A control panel hangs at the side of a catheter table. This is its upper half, with the controls that set the X-ray field and the emergency stop.

Datum: the middle of the joint with the lower half; y points away from the user.
- Lower half: 480 x 176 mm at the joint, corners of 42 mm radius, with a foam seal along its edge.
- Four 16 mm posts, fixed under the lid at x ±178, y ±33, end 35 mm above the joint and take the closing screws from below.
- Three sticks with M16 necks and round feet of 100 mm at x -122, 0 and 122, y 18; a stop button with the same neck at x 200, y 4.
- A stick-on keypad, 128 x 22 mm, centred at y -46, hides the way for its flat lead at x -31.
- Hands lean on it; fluids run over it; no screw may show on top.
- 200 a year.

A wet-wiped surface with no visible screws suggests one closed skin, pierced only where a control seals its own hole. I vacuum form it from 4 mm ABS sheet, which draws down to a wall of about 3 mm, and paint it; at 200 a year an injection mould wouldn't pay.

The posts' height and the wall give 38 mm from joint to top. The sides lean 10°, which releases the lid from its tool. Inside the rounded edge a flat of about 443 x 139 mm remains, enough for the keypad and the controls' feet: the sticks' reach y 68, and the flat ends at y 69.5. A lean of 22° would release more easily, but its flat ends at y 63; the feet would run 5 mm past it and stand up to 0.8 mm off the skin there, where fluid creeps under. The outer edge is rounded to 14 mm, for the hands that rest on it.

Four 16.5 mm holes take the M16 necks, and a 9 mm hole under the keypad passes its lead. A slap on the stop button lands within 45 mm of two posts, so the skin needs no ribs. The rim matches the lower half at 480 x 176 mm and presses on the foam all round.

The part in CadQuery (millimetres):

```python
"""Panel lid. Here z counts from the underside of the lower half: the brief's joint, at the lid's rim, lies at z = 56, on foam squeezed to 2 mm."""

import math
import cadquery as cq

SKIN = 3

GASKET_GAP = 2
CONTROL_SEAM = 54
CONTROL_H = 94
CONTROL_DEPTH = 176
PANEL_L = 480
*KNOBS, STOP_BUTTON = (-122, 18), (0, 18), (122, 18), (200, 4)
KEYPAD, KEYPAD_PITCH = (0, -46), 62
KEYPAD_PORT = (KEYPAD[0] - KEYPAD_PITCH / 2, KEYPAD[1])  # the keypad covers the hole for its flat lead


def control_lid_body(length, wall=0):
    """Its sides lean 10 degrees, so that the sticks' feet lie wholly on the flat top."""
    draft, edge = 10, 14
    i = wall / math.cos(math.radians(draft))
    plan = cq.Sketch().rect(length - 2 * i, CONTROL_DEPTH - 2 * i).vertices().fillet(42 - i)
    return (
        cq.Workplane("XY", origin=(0, 0, CONTROL_SEAM + GASKET_GAP))
        .placeSketch(plan)
        .extrude(CONTROL_H - CONTROL_SEAM - GASKET_GAP - wall, taper=draft)
        .faces(">Z")
        .edges()
        .fillet(edge - wall)
    )


lid = control_lid_body(PANEL_L).cut(control_lid_body(PANEL_L, SKIN))
top = cq.Workplane("XY", origin=(0, 0, CONTROL_H))
lid = lid.cut(top.pushPoints([*KNOBS, STOP_BUTTON]).circle(16.5 / 2).extrude(-2 * SKIN))
lid = lid.cut(top.pushPoints([KEYPAD_PORT]).circle(9 / 2).extrude(-2 * SKIN))

result = lid
```
